The scanning sonar of our underwater vehicle has to stand clear of the body, and this part carries it.

Take z = 0 at the deck's top face and the sonar's axis as centre. The sonar's flat foot, 96 mm across, sits at z = 55 and has three M6 threads, 16 mm deep, on a 39 mm radius, 120 degrees apart. The deck is 12 mm thick, with matching countersunk holes from below and a 58 mm opening in the middle. Foam surrounds the stand with a 100 mm bore.

The sonar weighs 2.2 kg, with its centre 105 mm above its foot. In a hard lift allow 120 N, leaning 30 degrees. The part lives in sea water and must not trap air or water. We need 40 a year.

The sonar needs a firm ring under its foot, so a plain tube does the job. I turn it from polypropylene tube: it doesn't corrode, and it floats.

It is 55 mm high and 92 mm outside, which leaves 4 mm all round in the foam. The 66 mm bore drains through the deck's hole, but without a vent it would hold 0.19 litre of air under the sonar. So I mill a notch 6 mm wide and 3 mm deep into the top face, right through the wall midway between two screws, and the air escapes into the gap in the foam. The 13 mm wall takes three 6.6 mm holes along its whole length, with 2.7 mm left inside them and 3.7 mm outside. M6 x 80 screws from under the deck pass through and reach 13 mm into the sonar, so the stand needs no threads.

The leaning load is 60 N sideways, 160 mm above the deck: 9.6 N m. Over the 85 mm from the ring's edge to the far screw that is about 115 N, which is little for an M6. All rims have 1 mm chamfers.

CAD program (build123d, mm):

```python
"""Sonar stand."""

from math import cos, radians, sin, tan
from typing import NamedTuple
from build123d import *

Z = Vector(0, 0, 1)
HULL_BOTTOM = 300
HULL_WALL = 3
DECK_Z = HULL_BOTTOM + HULL_WALL
DECK_T = 12
DECK_TOP = DECK_Z + DECK_T
SONAR_Z = (370, 530, 596)
SONAR_SCREW_R = 39
STAND_D = 92
STAND_BORE = 66
STAND_VENT = (6, 3)  # width and depth of the notch that lets air out from under the sonar
CLEAR = {3: 3.4, 4: 4.5, 5: 5.5, 6: 6.6, 8: 9, 10: 11}
HEAD = 2.24
POINT = tan(radians(31))  # height of a 118 degree drill's point over its radius


class Bore(NamedTuple):
    """A hole from the point at, along way. Tapped holes have a pitch; a blind one ends in the drill's point."""
    at: Vector
    way: Vector
    d: float
    depth: float
    pitch: float = 0
    blind: bool = False
    sink: float = 0
    seat: tuple = ()  # counterbore or spot face: diameter, depth

    @property
    def drill(self):
        return round(self.d - self.pitch, 1) if self.pitch else self.d

    @property
    def drilled(self):
        return self.depth + 2 * self.pitch * self.blind

    @property
    def mouth(self):
        """Where a screw's head bears."""
        return Plane(self.at + self.way * (self.seat[1] if self.seat else 0), z_dir=-self.way).location


def plain(at, way, d, depth, **more):
    return Bore(Vector(at), Vector(way).normalized(), d, depth, **more)


def clear(at, way, size, depth, sunk=False, **more):
    return plain(at, way, CLEAR[size], depth, sink=HEAD * size * sunk, **more)


def section(points):
    """The half section of a turned shape, from (radius, z) points."""
    return Plane.XZ * Face(Wire.make_polygon([(r, z, 0) for r, z in points]))


def cutters(holes):
    """The room that each hole takes."""
    for h in holes:
        r, top = h.d / 2, h.seat[1] if h.seat else 0
        points = [(0, -0.5)] + ([(h.seat[0] / 2, -0.5), (h.seat[0] / 2, top)] if h.seat else [(max(h.sink / 2, r), -0.5)])
        points += [(h.sink / 2, top), (r, top + h.sink / 2 - r)] if h.sink else [(r, top)] * bool(h.seat)
        if h.blind:
            points += [(r, h.depth)] + [(h.drill / 2, h.depth), (h.drill / 2, h.drilled)] * bool(h.pitch) + [(0, h.drilled + POINT * h.drill / 2)]
        else:
            points += [(r, h.depth + 0.5), (0, h.depth + 0.5)]
        yield Plane(h.at, z_dir=h.way).location * Solid.revolve(section(points), 360, Axis.Z)


def polar(r, angle, z=0):
    return Vector(r * cos(radians(angle)), r * sin(radians(angle)), z)


UP = (Align.CENTER, Align.CENTER, Align.MIN)
STAND_HIGH = SONAR_Z[0] - DECK_TOP
STAND_HOLES = [clear(polar(SONAR_SCREW_R, 120 * k, STAND_HIGH), -Z, 6, STAND_HIGH) for k in range(3)]

with BuildPart() as stand:
    Cylinder(STAND_D / 2, STAND_HIGH, align=UP)
    Cylinder(STAND_BORE / 2, STAND_HIGH, align=UP, mode=Mode.SUBTRACT)
    chamfer(stand.edges().filter_by(GeomType.CIRCLE), 1)
    with Locations((-STAND_D / 2, 0, STAND_HIGH)):  # through one wall only, midway between two screws
        Box(STAND_D, STAND_VENT[0], 2 * STAND_VENT[1], mode=Mode.SUBTRACT)
    add(list(cutters(STAND_HOLES)), mode=Mode.SUBTRACT)

result = stand.part
```
